A small panel in the side of a robot vacuum holds the power switch and the charging socket. Datum: centre of its opening, on a flat plane 145.7 mm from the robot's axis; x along the rim, y up, z outward.

- Opening in the upper shell: 15.1 mm high, 41.7 mm wide at the foot and 40 at the top. The lower shell's rim closes the foot. The body's outer radius is 150 mm, its inner 147.5.
- Guides behind the wall, in both shells: grooves that end at x ±23.2, with their back faces at z −2.2, from x ±20.2 outward. The panel drops into the lower shell, then the upper shell comes down over it.
- Rocker switch: 15 × 10.5 mm frame, snaps into a 13.5 × 8.5 mm cut-out. It must not be pressed by furniture.
- Barrel socket: M8 thread, 10 mm flange, nut behind. Users push the plug in with up to 30 N, often by feel.

We need 60,000 a year.

The shells already offer grooves, so the panel needs no screws. A flange 46 mm wide and 2 mm thick slides into them. It reaches 7 mm below the opening and 2 mm above, and the closed shells trap it.

In front of the flange a block fills the opening with 0.3 mm at each side. Its sides lean as the opening's do, and its face is curved to a radius of 149.8 mm, just inside the body.

The switch sits in an 18.4 × 11.6 mm pocket. Its cut-out is 13.5 mm long, as the switch asks: at 13.7 mm the snaps would grip 0.1 mm less at each end. The raised end of its rocker comes level with the body's outline at most, so a flat wall does not press it. The socket has a raised bezel, 15.5 mm wide and 0.7 mm proud of the body, that a finger can find.

It is moulded in ABS. A 30 N push on the socket, between guides 40.4 mm apart, gives 224 N mm. Across the 8.2 mm hole, counting only the 2 mm flange, that is about 21 MPa, half of what ABS stands.

CAD program (FreeCAD, mm):

```python
"""Switch plate. The front of its flange is z = 0; x runs forward along the rim."""

import math
import FreeCAD as App
import Part
from FreeCAD import Vector

BODY_R = 150
WALL, THIN, DRAFT = 2.5, 2, 0.6
SHUT_OFF = 3.2  # the lean of window edges, where the halves of a mould shut on each other
BEZEL_AT = 10.3
BEZEL_W = 15.5
BEZEL_R = 150.7
PLATE_R, PLATE_W, PLATE_H, PLATE_LAP, PLATE_FOOT, ROCKER_AT = 145.7, 40, 15, 3, 7, -8.5
BLOCK_H = 6
INSET = BLOCK_H * math.tan(math.radians(DRAFT))  # what the draft takes off each side over that height


def outline(points, z):
    """A closed outline at that height."""
    return Part.makePolygon([Vector(x, y, z) for x, y in points + points[:1]])


def rect(x0, x1, y0, y1, z, r=0):
    if not r:
        return outline([(x1, y1), (x0, y1), (x0, y0), (x1, y0)], z)
    up = Vector(0, 0, 1)
    return Part.Wire([
        Part.makeCircle(r, Vector(x1 - r, y1 - r, z), up, 0, 90),
        Part.makeLine(Vector(x1 - r, y1, z), Vector(x0 + r, y1, z)),
        Part.makeCircle(r, Vector(x0 + r, y1 - r, z), up, 90, 180),
        Part.makeLine(Vector(x0, y1 - r, z), Vector(x0, y0 + r, z)),
        Part.makeCircle(r, Vector(x0 + r, y0 + r, z), up, 180, 270),
        Part.makeLine(Vector(x0 + r, y0, z), Vector(x1 - r, y0, z)),
        Part.makeCircle(r, Vector(x1 - r, y0 + r, z), up, 270, 360),
        Part.makeLine(Vector(x1, y0 + r, z), Vector(x1, y1 - r, z)),
    ])


def pad(w, h, r, x, z0, z1):
    """A block or pocket centred on x. It narrows toward z1 by the draft."""
    start = rect(x - w / 2, x + w / 2, -h / 2, h / 2, z0, r)
    end = rect(x - w / 2 + INSET, x + w / 2 - INSET, -h / 2 + INSET, h / 2 - INSET, z1, r - INSET if r else 0)
    return Part.makeLoft([start, end], True, True)


def lean(height):
    return height * math.tan(math.radians(SHUT_OFF))


def trapezoid(inset, z):
    """The outline of the plate's block, with each side moved in by the inset."""
    y = PLATE_H / 2 - inset
    side = PLATE_W / 2 - 0.3 - inset / math.cos(math.radians(SHUT_OFF))
    top, foot = side + lean(inset), side + lean(PLATE_H - inset)
    return outline([(foot, -y), (top, y), (-top, y), (-foot, -y)], z)


def within(shape, radius):
    """The part of a shape inside that radius of the body."""
    return shape.common(Part.makeCylinder(radius, 2 * PLATE_H, Vector(0, -PLATE_H, -PLATE_R), Vector(0, 1, 0)))


flange = Part.Face(rect(-PLATE_W / 2 - PLATE_LAP, PLATE_W / 2 + PLATE_LAP,
                        -PLATE_H / 2 - PLATE_FOOT, PLATE_H / 2 + 2, -THIN, 1.5)).extrude(Vector(0, 0, THIN))
plate = within(flange, BODY_R - WALL - 0.35)

# its sides lean as the shell's notch does
block = Part.makeLoft([trapezoid(0, 0), trapezoid(INSET, BLOCK_H)], True, True)
bezel = pad(BEZEL_W, PLATE_H, 0, BEZEL_AT, 0, BLOCK_H)
plate = plate.multiFuse([within(block, BODY_R - 0.2), within(bezel, BEZEL_R)]).removeSplitter()

# pockets and cut-outs for a 15 x 10.5 rocker and an M8 barrel socket
plate = plate.cut(pad(18.4, 11.6, 1, ROCKER_AT, BLOCK_H, 0))
plate = plate.cut(pad(11.6, 11.6, 3, BEZEL_AT, BLOCK_H, 0))
plate = plate.cut(Part.makeBox(13.5, 8.5, THIN, Vector(ROCKER_AT - 13.5 / 2, -8.5 / 2, -THIN)))
plate = plate.cut(Part.makeCylinder(8.2 / 2, THIN, Vector(BEZEL_AT, 0, -THIN)))

result = plate.removeSplitter()
Part.show(result)
```
